- Closes the underside of a small servo and keeps the motor and the circuit board from moving.
- Datum: centre of the underside, z up. The housing's rim, 20 x 40 mm outside with 1.2 mm walls and a column of 2 mm radius round each screw, is at z 2.7.
- Four 2 mm pan head screws at ±7.6, ±17.6 pull it up; heads are 3.8 mm across, 1.66 high, and may not stand below z 0.
- Motor: 17 mm across, rear edge rounded by 1 mm, rear face at z 2.0, axis at y 9.65, with a rear boss 5 mm across and 0.7 high. It must be pushed up against its seat.
- Board: 1 mm FR4, 17 mm wide, underside at z 7, y -18.4 to 0.9, backed from above near its side edges at y -13.5 and 0.3.
- Lead: a soft neck, 5.4 x 2.6 mm when squeezed, crosses the end wall at y -20, z 3. Its inner flange is 6.8 wide and 1 thick.
- 50,000 a year, up to 60 °C.

One ABS moulding does the closing and the clamping. Stacked tolerances would leave motor and board either loose or holding the seam open, so the supports stop 0.4 mm short and carry small pips that reach 0.25 mm too far. The screws crush them as the seam closes. Four posts do this for the board; a ring with three pips does it for the motor and leaves room for the rear boss.

The board may be 0.1 mm thin and the two mouldings 0.05 mm off each, 0.2 mm in all. Pips that reach only 0.05 mm too far would leave the board 0.15 mm of play. The same 0.2 mm the other way would close the whole of a 0.2 mm gap under the board, and the crushed pips, with nowhere to go, would hold the seam open. So all seven pips are 0.65 mm high. The screws crush them by 0.05 to 0.45 mm, and at least 0.2 mm of gap is left for the crushed plastic. The pips' sides lean by 20°, which leaves a tip 0.33 mm across; at 30° it would be a point of 0.05 mm, which the plastic may not fill.

Each screw head bears on 1 mm of plastic at z 1.7. The recess around it is open toward the corner, because a closed one would leave a wall of 0.35 mm at most.

The floor is 1.1 mm thick and dished. Its outer edge has a 1.7 mm bevel, and the mould parts at the top of it. Lips standing 0.9 mm above the seam locate the cover in the housing. A notch at the lead end squeezes the neck, and a slot behind it traps the flange.

The model, in CadQuery:

```python
"""Bottom cover."""

import math
import cadquery as cq

CASE_W = 20
CASE_L = 40
CORNER_R = 1
LOWER_SEAM = 2.7
COVER_BEVEL = 1.7
DRAFT = 1
WALL = 1.2
FLOOR_T = 1.1
DISH_SLOPE, DISH_CORNER_R = 40, 2.3
LIP_PLAY = 0.1
COVER_LIP_T, COVER_LIP_H, COVER_LIP_ENDS, COVER_TAB_W, COVER_TAB_X = 1.1, 0.9, (-15.3, 4), 1.6, 4.5
SCREW_X, SCREW_Y = 7.6, 17.6
SCREW_CLEAR_D = 2.2
HEAD_RELIEF_D = 4.1
DECK_UNDER = 20
LEDGE_Y = -13.5
POST_X = 7.3
POST_W = 2.2
CLEAR = 0.2  # round the motor's rear boss
PIP_GAP = 0.4  # from posts and ring to board and motor: room for tolerances and for the crushed pips
PIP_D, PIP_CRUSH = 0.8, 0.25  # the closed cover crushes its pips against motor and board
# Gear pairs: module, pinion, wheel
STAGE_1 = (0.3, 10, 47)  # the motor's gear pair; here it only helps to place the motor's axis
STAGE_4 = (0.6, 9, 27)  # the output's gear pair, here for the same purpose


def centres(module, pinion, wheel):
    return module * (pinion + wheel) / 2


OUTPUT_Y = -9.7
CENTRE_PIN_Y = OUTPUT_Y + centres(*STAGE_4)
MOTOR_Y = CENTRE_PIN_Y + centres(*STAGE_1)
MOTOR_L = 18
MOTOR_BOSS_D = 5
BOARD_Z = 7
BOARD_BACK = 0.9
LEAD_Z = 3
FLANGE_W = 6.8
NECK_W = 5.4
NECK_H = 2.6
KEEPER_T = 1
SCREW_PLACES = [(x, y) for x in (-SCREW_X, SCREW_X) for y in (-SCREW_Y, SCREW_Y)]
POST_PLACES = [(x, y) for x in (-POST_X, POST_X) for y in (LEDGE_Y, BOARD_BACK - WALL / 2)]


def lean(height, angle=DRAFT):
    """How far a drafted wall leans over its height."""
    return height * math.tan(math.radians(angle))


def level(z, x=0, y=0):
    """A workplane at the height z."""
    return cq.Workplane("XY", origin=(x, y, z))


def pad(width, length, z, r):
    """A rounded rectangle at the height z."""
    sketch = cq.Sketch().rect(width, length).vertices().fillet(r).reset()
    return sketch.moved(cq.Location((0, 0, z)))


def room(inset, z, column_r):
    """The inside of the case, with a screw column in each corner."""
    column = pad(4 * column_r, 4 * column_r, 0, column_r)
    sketch = (
        cq.Sketch()
        .rect(CASE_W - 2 * inset, CASE_L - 2 * inset)
        .rarray(2 * (SCREW_X + column_r), 2 * (SCREW_Y + column_r), 2, 2)
        .each(lambda loc: column.moved(loc), mode="s")
        .reset()
        .clean()
    )
    return sketch.moved(cq.Location((0, 0, z)))


cover = (
    level(COVER_BEVEL)
    .rect(CASE_W, CASE_L)
    .extrude(LOWER_SEAM - COVER_BEVEL)
    .edges("|Z")
    .fillet(CORNER_R)
    .faces(">Z")
    .edges()
    .chamfer(0.15)
)
bevel = (
    cq.Workplane("XY")
    .placeSketch(
        pad(CASE_W - 2 * COVER_BEVEL, CASE_L - 2 * COVER_BEVEL, 0, CORNER_R),
        pad(CASE_W, CASE_L, COVER_BEVEL, CORNER_R),
    )
    .loft(ruled=True)
)
cover = cover.union(bevel)

# Dished inside, lips, and a seat for each screw head
less = lean(LOWER_SEAM - FLOOR_T, DISH_SLOPE)
dish = (
    cq.Workplane("XY")
    .placeSketch(
        room(WALL, LOWER_SEAM, DISH_CORNER_R),
        room(WALL + less, FLOOR_T, DISH_CORNER_R + less),
    )
    .loft()
)
cover = cover.cut(dish)

inset, height = WALL + LIP_PLAY + COVER_LIP_T / 2, LOWER_SEAM + COVER_LIP_H - FLOOR_T
front, back = COVER_LIP_ENDS
lips = (
    level(FLOOR_T)
    .pushPoints([(side * (CASE_W / 2 - inset), (front + back) / 2) for side in (-1, 1)])
    .rect(COVER_LIP_T, back - front)
    .extrude(height, taper=DRAFT)
)
tabs = (
    level(FLOOR_T)
    .rarray(2 * COVER_TAB_X, CASE_L - 2 * inset, 2, 2)
    .rect(COVER_TAB_W, COVER_LIP_T)
    .extrude(height, taper=DRAFT)
)
cover = cover.union(lips).union(tabs)

relief_d = HEAD_RELIEF_D + 2 * lean(COVER_BEVEL, 2 * DRAFT)  # at the outside
relief = (
    cq.Workplane("XY")
    .placeSketch(pad(2 * relief_d, 2 * relief_d, 0, relief_d / 2))
    .extrude(COVER_BEVEL, taper=2 * DRAFT)
)
for x, y in SCREW_PLACES:
    cover = cover.cut(
        relief.translate((x + math.copysign(relief_d / 2, x), y + math.copysign(relief_d / 2, y), 0))
    )
screw_holes = (
    level(COVER_BEVEL)
    .pushPoints(SCREW_PLACES)
    .circle(SCREW_CLEAR_D / 2)
    .extrude(LOWER_SEAM - COVER_BEVEL, taper=-DRAFT)
)
cover = cover.cut(screw_holes)

# Posts under the board and a ring behind the motor; crush pips on them clamp both against the housing
post_top, ring_top, pocket_d = BOARD_Z - PIP_GAP, DECK_UNDER - MOTOR_L - PIP_GAP, MOTOR_BOSS_D + 2 * CLEAR
posts = level(FLOOR_T).pushPoints(POST_PLACES).rect(POST_W, WALL).extrude(post_top - FLOOR_T, taper=DRAFT)
ring = level(FLOOR_T, y=MOTOR_Y).circle(pocket_d / 2 + WALL).extrude(ring_top - FLOOR_T, taper=2 * DRAFT)
pocket = level(ring_top, y=MOTOR_Y).circle(pocket_d / 2).extrude(FLOOR_T - ring_top, taper=5)
cover = cover.union(posts).union(ring).cut(pocket)

post_pips = level(post_top).pushPoints(POST_PLACES).circle(PIP_D / 2).extrude(PIP_GAP + PIP_CRUSH, taper=20)
ring_pips = (
    level(ring_top, y=MOTOR_Y)
    .polarArray((pocket_d + WALL) / 2, 90, 360, 3)
    .circle(PIP_D / 2)
    .extrude(PIP_GAP + PIP_CRUSH, taper=20)
)
cover = cover.union(post_pips).union(ring_pips)

# Notch for the strain relief's neck, and room for its inner flange
notch = (
    cq.Workplane("XZ", origin=(0, -CASE_L / 2 + 2 * WALL, LEAD_Z))
    .rect(NECK_W, NECK_H)
    .extrude(3 * WALL)
    .edges("|Y")
    .fillet(0.3)
)
flange_room = (
    level(LEAD_Z - NECK_H / 2, y=-CASE_L / 2 + WALL + KEEPER_T / 2 + 0.1)
    .rect(FLANGE_W + 0.2, KEEPER_T + 0.2)
    .extrude(NECK_H)
)
cover = cover.cut(notch).cut(flange_room)

result = cover
```
